Fill the gap between a track roller's outer end and the side frame, on a fixed 12 mm ground axle, and keep the roller in its place.

- The gap is 24 mm; the roller needs about 0.3 mm of end play here.
- The roller's end face bears between 16.6 and 23 mm diameter. It turns at up to 90 rpm with light side thrust.
- At some of the rollers a drive chain crosses the gap. It is 17 mm wide, centred 12 mm from the frame, and its plates pass 10.6 mm from the axle's centre when taut. It may sag by 3 mm.
- Axle, roller and this part are handled as one unit before they are bolted in.
- No lubrication, wet grit, ten on each machine and 1,000 machines a year.

A plain tube large enough to meet the roller's face, 22 mm across, would reach 11 mm from the axle's centre and foul the chain at 10.6. So I make a bobbin: a 22 mm flange at each end and a waist of 14 mm. The waist leaves 3.6 mm under the taut chain and 0.6 mm after 3 mm of sag.

The flanges are 2 mm thick. That leaves 19.7 mm between them for a chain 17 mm wide, with at least 1.2 mm at either side. Both ends are alike, so it can't be fitted the wrong way round.

It is 23.7 mm long, which gives the 0.3 mm of end play. Acetal runs dry against the roller. The piece is turned from rod, and its bore of 11.93 mm grips the axle by 0.07 mm, which keeps the roller captive during assembly.

The part in FreeCAD (millimetres):

```python
"""Roller spacer. A bobbin, alike at both ends: one flange is the roller's outer thrust face, and the drive chain passes over the waist."""

import FreeCAD as App
import Part
from FreeCAD import Vector

FRAME_X0 = 212
ROLLER_X1 = 188
ROLLER_AXLE_D = 12
ROLLER_PLAY = 0.3
ROLLER_SPACER_D, ROLLER_DISC_D, ROLLER_DISC_T, ROLLER_GRIP = 14, 22, 2, 0.07  # the flanges are sized like the separate thrust disc at the roller's inner end; disc and spacer are so much tight on the axle, and keep the roller captive

ROLLER_SPACER_L = FRAME_X0 - ROLLER_X1 - ROLLER_PLAY

bore, flange, waist = (ROLLER_AXLE_D - ROLLER_GRIP) / 2, ROLLER_DISC_D / 2, ROLLER_SPACER_D / 2
spacer = Part.makeCylinder(waist, ROLLER_SPACER_L)
for z in (0, ROLLER_SPACER_L - ROLLER_DISC_T):
    spacer = spacer.fuse(Part.makeCylinder(flange, ROLLER_DISC_T, Vector(0, 0, z)))
spacer = spacer.cut(Part.makeCylinder(bore, ROLLER_SPACER_L + 2, Vector(0, 0, -1)))

result = spacer.removeSplitter()
Part.show(result)
```
